Needed: 4,000 covers a year for the jaw end of a small gripper, fitted by hand and safe against knocks. From the cover's underside, which rests on a 45.7 × 29.5 mm ring, a 42.2 × 26 mm neck rises 14.8 mm inside. Dowels lie loose in the neck's wide sides, 9.8 mm up, and must not walk out. Between the neck's posts a driver 12 mm wide and 14 mm thick rises to 12.7 mm. The posts leave a gap 14 mm wide through both wide sides, and the ring's opening is 26.4 mm across its thickness, or 27.2 mm over the middle 5.9 mm of its width. Two 5 mm thick jaws swing 20° about the dowels, 16.3 mm either side of centre, and come out through the top from 11 mm off centre outward. Below, the neck's 26 mm bore has two pockets, 13.6 mm from the centre, with roofs 7 mm below the underside. Surroundings are 5 to 60 °C.

The cover carries no working load but must flex to go on, so I mould it in PA6 with 1.5 mm walls. Those walls pass close over the dowels' ends and keep them in.

Three ribs bridge the driver at 15.5 mm, 2.8 mm above its highest point, and tie the wide walls together. Each rib runs down into the bore as two prongs, 1 mm wide at the least and tapering in depth from 3.2 mm at the underside to 2.2 mm just above the barb and 1.4 mm at the tip. Their barbs have a long ramp for going on and a 15° back under the pocket's roof. I estimate 20 N to fit and 75 N to pull off, to be tested.

The jaw slots are 5.4 mm wide at the rim and start 9.7 mm from the centre at the top. They are open at the rim, so the cavity can form them. The barbs need a slide under each wide wall. Draft is 0.6°.

The part in CadQuery (millimetres):

```python
"""Cap."""

from math import radians, sqrt, tan
import cadquery as cq

WIDTH = 45.7
THICK = 29.5
CROWN_R, CORNER_R = 65, 1  # the narrow faces are crowned
DRAFT = 0.6  # degrees
SHOULDER_Z = 58
MOUTH_D = 26
CATCH_Z = 55.2
RING_H = 4.2
WALL = 1.5
CAP_Z = SHOULDER_Z + RING_H
CAP_H, DOME_RX, DOME_RY = 23, 66, 56
BLEND_MID, BLEND_END = 10, 1.5  # the shoulders are full beside the jaws and tight at the corners
JAW_SLOT_W, JAW_SLOT_X = 5.4, 9.7
RIB_XS, RIB_Y, RIB_FOOT, BRIDGE_Z, BRIDGE_KNEE = (-3.6, 0, 3.6), 7.8, 2, 15.5, 2  # ribs bridge the driver and tie the wide walls
PRONG_W, HOOK_Y, HOOK_ROOT, HOOK_T, HOOK_TIP, HOOK_PLAY = 1, 12.7, 3.2, 1.8, 1.4, 0.1  # each rib ends in two prongs
BARB_R, BARB_LAND, BARB_RAMP, BARB_BACK = 13.5, 0.3, 1.9, 15  # the cap goes on with about 20 N and comes off with 75


def sag(radius, offset):
    """How far an arc has fallen at that offset from its crest."""
    return radius - sqrt(radius**2 - offset**2)


def dome(width, thick, height, wall=0):
    """The cap's outside, or its room: arches lofted through the thickness, between drafted wide faces."""
    lean, arches = tan(radians(DRAFT)), []
    for k in range(-4, 5):
        y = k / 4 * (thick / 2 + 0.1)
        foot, crest = width / 2 - sag(CROWN_R, y), height - sag(DOME_RY - wall, y)
        eaves = crest - sag(DOME_RX - wall, foot)
        blend = BLEND_END + (BLEND_MID - wall - BLEND_END) * (1 - (k / 4) ** 2)
        x = foot - lean * eaves
        arch = (
            cq.Workplane("XZ", origin=(0, y, 0))
            .moveTo(-x, eaves)
            .lineTo(-foot, 0)
            .lineTo(foot, 0)
            .lineTo(x, eaves)
            .threePointArc((0, crest), (-x, eaves))
            .close()
            .val()
        )
        arches.append(arch.fillet2D(blend, [v for v in arch.Vertices() if v.Z > 1]))
    top = thick / 2 - 2 * height * lean
    wedge = (
        cq.Workplane("YZ")
        .polyline([(-thick / 2, 0), (thick / 2, 0), (top, 2 * height), (-top, 2 * height)])
        .close()
        .extrude(width, both=True)
    )
    return (
        cq.Workplane(obj=cq.Solid.makeLoft(arches))
        .intersect(wedge)
        .faces("<Y or >Y")
        .edges("not <Z")
        .fillet(CORNER_R)
    )


def cap_outside():
    return dome(WIDTH, THICK, CAP_H)


def cap_room():
    return dome(WIDTH - 2 * WALL, THICK - 2 * WALL, CAP_H - WALL, WALL)


def prong_face(x):
    """Y of the outer face of the prongs at x, which stand round the bore."""
    return HOOK_Y - sag(MOUTH_D / 2, x)


def cap_rib(x):
    """A rib bridges the cap from one wide wall to the other, and runs on through the ring as two prongs with barbs."""
    lean, wall, face, barb = tan(radians(DRAFT)), (THICK - WALL) / 2, prong_face(x), BARB_R - HOOK_Y
    crown, catch = CAP_H - WALL / 2, CATCH_Z - HOOK_PLAY - CAP_Z
    eaves, crest = crown - sag(DOME_RY, wall), catch - barb * tan(radians(BARB_BACK))
    tip, leg = crest - BARB_LAND - BARB_RAMP, RIB_Y - lean * BRIDGE_Z
    side = [(wall, eaves), (wall, 0), (face, 0), (face, catch), (face + barb, crest), (face + barb, crest - BARB_LAND),
            (face - HOOK_T + HOOK_TIP, tip), (face - HOOK_T, tip), (face - HOOK_ROOT, 0), (RIB_Y, RIB_FOOT),
            (leg, BRIDGE_Z - BRIDGE_KNEE), (leg - BRIDGE_KNEE, BRIDGE_Z)]
    rib = (
        cq.Workplane("YZ")
        .polyline(side + [(-y, z) for y, z in reversed(side)])
        .threePointArc((0, crown), (wall, eaves))
        .close()
        .extrude(WIDTH / 2, both=True)
    )
    low, high = PRONG_W / 2, PRONG_W / 2 + lean * (CAP_H - tip)
    blade = (
        cq.Workplane("XZ")
        .polyline([(x - low, tip), (x + low, tip), (x + high, CAP_H), (x - high, CAP_H)])
        .close()
        .extrude(THICK, both=True)
    )
    return rib.intersect(blade)


def jaw_slots():
    flare = CAP_H * tan(radians(DRAFT))
    return (
        cq.Workplane("XY", origin=(JAW_SLOT_X + flare + WIDTH / 4, 0, 0))
        .rect(WIDTH / 2, JAW_SLOT_W)
        .workplane(offset=CAP_H)
        .rect(WIDTH / 2 + 2 * flare, JAW_SLOT_W + 2 * flare)
        .loft(ruled=True)
        .mirror("YZ", (0, 0, 0), union=True)
    )


cap = cap_outside().cut(cap_room()).cut(jaw_slots())
for rib_x in RIB_XS:
    cap = cap.union(cap_rib(rib_x))

result = cap
```
